After the coils are in, each of a motor's 36 stator slots has to be shut, so that no wire can slip out toward the rotor or touch the tips of the teeth. That makes 108,000 closures a year.

Radii are from the shaft's axis. The slot has a 2.6 mm mouth toward the bore, which lies at radius 49 mm; the rotor's surface turns at 48.65 mm. Behind the mouth the slot is already lined with 0.25 mm film, 91 mm long, which stands out 3 mm at each end of the 85 mm core. Between the film's walls it is 3.95 mm wide at radius 50 and 4.82 mm at radius 55. The film's edges end at radius 50, beside the mouth.

The closure is pushed in lengthwise together with the coils: 53 wires of 0.9 mm, which press on it from outside. The supply is 460 V. Varnish and a bake follow, and the motor then runs continuously.

I make the closure a folded channel with its round back toward the bore and its legs pointing outward. Folded this way, thin paper is stiff enough to be pushed in lengthwise, and the wires spread its legs against the film.

Aramid paper insulates and doesn't melt or soften in the varnish oven. It is cut on a steel-rule die and folded over a hot form.

The paper is 0.25 mm thick. Across the legs the channel measures 4.3 to 4.8 mm and follows the slot's taper. It is wider than the 2.6 mm mouth, so it can't drop through. Its back stays at radius 49.85 mm, 1.2 mm from the rotor.

The legs lap the film by 3.2 mm, from radius 51.8 to 55 mm, which keeps the wires from the film's open edges. The length is 91 mm, like the film, so the slot is shut beyond both faces of the core.

The part in build123d (millimetres):

```python
"""Slot wedge. A channel inside the liner's legs, which shuts the slot."""

from math import radians, tan
from build123d import *

STACK_L = 85
SLOTS = 36
TOOTH_W = 4.3
LINER_T = 0.25
LINER_CUFF = 3
WEDGE_T, WEDGE_LEGS = 0.25, (51.8, 55)    # between these radii its legs lap the liner's
LINER_L = STACK_L + 2 * LINER_CUFF


def across(x, way=1):
    """The plane square to the shaft at x; its own x points up."""
    return Plane((x, 0, 0), x_dir=(0, 0, 1), z_dir=(way, 0, 0))


def drop(r0, w0, r1, w1, round_root=True):
    """A slot along u from radius r0 to r1, w0 and w1 wide there, with a round end beyond r1."""
    with BuildSketch() as slot:
        with BuildLine():
            Line((r0, -w0 / 2), (r1, -w1 / 2))
            TangentArc((r1, -w1 / 2), (r1, w1 / 2), tangent=(r1 - r0, (w0 - w1) / 2))
            Line((r1, w1 / 2), (r0, w0 / 2))
            if round_root:
                ThreePointArc((r0, w0 / 2), (r0 - w0 / 2, 0), (r0, -w0 / 2))
            else:
                Line((r0, w0 / 2), (r0, -w0 / 2))
        make_face()
    return slot.sketch


def slot_width(r):
    """Between two teeth of even width, at this radius."""
    return 2 * r * tan(radians(180 / SLOTS)) - TOOTH_W


def wedge_trough(inset=0.0):
    """The room in the liner's mouth, round toward the bore and as far up as the wedge's legs go, less inset at its walls."""
    low, high = ((r, slot_width(r) - 2 * (LINER_T + inset)) for r in WEDGE_LEGS)
    return drop(*high, *low, round_root=False)


with BuildPart() as wedge:
    extrude(across(0) * wedge_trough(), LINER_L / 2, both=True)
    extrude(across(0) * wedge_trough(WEDGE_T), LINER_L / 2, both=True, mode=Mode.SUBTRACT)

result = wedge.part
```
